**Job:** join a hub motor's fixed axle to the foot of a one-sided robot leg. The axle's centre is the datum.

- The axle is 24 mm thick with two upright flats 20 mm apart, which run 12 mm along it, then an M20 thread for nut and washer.
- The leg is a steel tube 80 mm wide that ends 70 mm above the axle, on the side away from the wheel.
- A sheet cover on the wheel side needs M5 threads at ±24, 45 mm up, and on the centreline 112 mm up.
- The wheel's middle is 101.5 mm from the wheel-side face.
- Worst loads: 1,530 N upward and 1,220 N sideways at the ground, 205 mm below the axle, and 100 N·m of motor torque.
- 80 a year, in mud.

Bending decides the thickness. The weakest section is at the two cover screws, 45 mm up. There the moment is 1,530 N × 0.108 m + 1,220 N × 0.25 m = 470 N·m. A plate 70 mm wide and 12.7 mm thick, less the two holes, sees about 290 MPa. S235 would yield, and so would a 9.5 mm plate of S355, so it is 12.7 mm S355.

The motor's torque asks for the same steel. On flats only 13 mm high, 100 N·m presses with up to about 280 MPa at their edges. The hole is 20.3 mm across its flats, so the axle slides in with little play.

The plate reaches 130 mm above the axle and so laps the leg by 60 mm. It is 10 mm narrower than the tube, which leaves room for a weld on each side. It is laser cut, and the M5 holes are tapped after welding.

The part in build123d (millimetres):

```python
"""Axle plate."""

from build123d import *

PLATE13 = 12.7
AXLE_PLATE_W, AXLE_PLATE_H, LINER_SCREWS = 70, 130, ((-24, 45), (24, 45), (0, 112))
AXLE_D = 24
AXLE_FLATS = 20
Z = Vector(0, 0, 1)
ON_BASE = (Align.CENTER, Align.CENTER, Align.MIN)
CUT = Mode.SUBTRACT


def rods(points, way, d, length, mode=Mode.ADD):
    with Locations(*[Plane(Vector(p), z_dir=way).location for p in points]):
        Cylinder(d / 2, length, align=ON_BASE, mode=mode)


def drill(points, way, d, depth):
    rods(points, way, d, depth, CUT)


def about(size):
    return -size / 2, size / 2


def flatted(d, low, high):
    """A round section cut to flats at x = low and x = high."""
    with BuildSketch() as shape:
        Circle(d / 2)
        with Locations(((low + high) / 2, 0)):
            Rectangle(high - low, d + 2, mode=Mode.INTERSECT)
    return shape.sketch


with BuildPart() as plate:
    with BuildSketch() as shape:
        Circle(AXLE_PLATE_W / 2)
        Rectangle(AXLE_PLATE_W, AXLE_PLATE_H, align=(Align.CENTER, Align.MIN))
        fillet(shape.vertices().group_by(Axis.Y)[-1], 6)
        add(flatted(AXLE_D + 0.4, *about(AXLE_FLATS + 0.3)), mode=CUT)
    extrude(amount=PLATE13)
    drill(LINER_SCREWS, Z, 5, PLATE13)

result = plate.part
```
